When the lift is down, its deck should stand on something solid and not on the cylinder's end. We want a support near each side of the base, ten a year in all.

Heights count from the base's floor plate, widths from the lift's middle plane. The closed deck's side tube has its underside at 115 mm. It is 30 mm wide and centred at 273 mm. Inboard, a moving arm and its pin head reach out to 226 mm. Outboard, the base's upright rim has its inner face at 285 mm. Allow 1.5 kN on each support, which is the whole deck coming down on one side.

The base is a welded steel part, painted after welding. Rain and wash water fall on it, and there is a 10 mm drain hole in the floor at 270 mm, under the place of each support.

The support is a short upright length of box section, 40 × 20 × 2 mm, sawn to 115 mm and welded to the floor. S235 welds to the base and is painted with it.

The 20 mm side lies across the lift. Centred at 270 mm, the post spans 260 to 280 mm, so all of it stands under the deck's tube. It stays 5 mm from the rim and 34 mm from the arm's pin head. The 40 mm side runs along the lift and gives the tube a longer seat.

Strength is no issue: the wall's section is about 217 mm², so 1.5 kN gives 7 MPa.

I leave the top open. Water that falls in runs out through the floor's drain hole, which the hollow section surrounds. A cap would need another weld. Both ends are cut square, and there are no holes.

The model, in build123d:

```python
"""Rest post, lying down, with the origin at the middle of its length. In the lift x points up, y along the lift and z across it."""

from collections import namedtuple
from functools import cache
from build123d import *

X, Y, Z = Vector(1, 0, 0), Vector(0, 1, 0), Vector(0, 0, 1)
P60 = 60
P30 = 30
POST_LENGTH = 120
LOWER_Z = P60 + P60 / 2
UPPER_Z = LOWER_Z + P60 + POST_LENGTH
BED_TOP = UPPER_Z + P60 / 2
Guide = namedtuple("Guide", "width height pitch screw sink top block_w block_l steel_l holes_x holes_y thread")
GUIDE_20 = Guide(20, 17.5, 60, 5, 8.5, 30, 44, 78, 50, 36, 32, 6)
BLOCK_TOP = BED_TOP + GUIDE_20.top
RISER = (64, 50, 60)
CROSS_PLATE = (78, 580, 15)
CROSS_Z = BLOCK_TOP + RISER[2]
SILL_Z = CROSS_Z + CROSS_PLATE[2] + P30 / 2
BASE_Z = SILL_Z + P30 / 2
BASE_T = 5
BASE_FLOOR = BASE_Z + BASE_T
REST_POST = (40, 20, 2)
DECK_T = 5
DECK_TOP = 640
DECK_TUBE = (30, 80, 2)
DECK_UNDER = DECK_TOP - DECK_T
DECK_LOW = DECK_UNDER - DECK_TUBE[1]


def place(at=(0, 0, 0), x=None, z=Z):
    """A place whose own z and x axes point as given."""
    return Plane(origin=at, x_dir=x or (X if abs(z.X) < 0.5 else Y), z_dir=z).location


def spun(outline, mode=Mode.ADD):
    """Revolves an outline of (radius, z) points about z."""
    with BuildSketch(Plane.XZ) as half:
        Polygon(*outline, align=None)
    return revolve(half.sketch, Axis.Z, mode=mode)


@cache
def hole_shape(d, depth, screw, thread, through, sink, cone):
    steps = [(screw / 2, 0), (screw / 2, -thread), (d / 2, -thread)] if thread else [(d / 2, 0)]
    if sink:
        steps = [(sink[0] / 2, 0), (sink[0] / 2, -sink[1]), (d / 2, -sink[1])]
    if cone:
        steps = [(cone / 2, 0), (d / 2, (d - cone) / 2)]
    tip = [(0, -depth)] if through else [(0, -depth - 0.3 * d)]
    wall = steps[:2] if thread == depth else steps + [(d / 2, -depth)]
    with BuildPart() as hole:
        spun([(0, 0), *wall, *tip])
    return hole.part.solid()


def drill(holes):
    """Cuts a list of holes into the piece that is being built."""
    if holes:
        add([place(h.at, z=-h.way) * hole_shape(*h[2:9]) for h in holes], mode=Mode.SUBTRACT)


def box_tube(w, h, wall, length, holes=()):
    """Along x, w wide in y and h high."""
    with BuildPart() as tube:
        with BuildSketch(Plane.YZ):
            RectangleRounded(w, h, 1.5 * wall)
            RectangleRounded(w - 2 * wall, h - 2 * wall, wall / 2, mode=Mode.SUBTRACT)
        extrude(amount=length / 2, both=True)
        drill(holes)
    return tube.part


result = box_tube(*REST_POST, DECK_LOW - BASE_FLOOR)
```
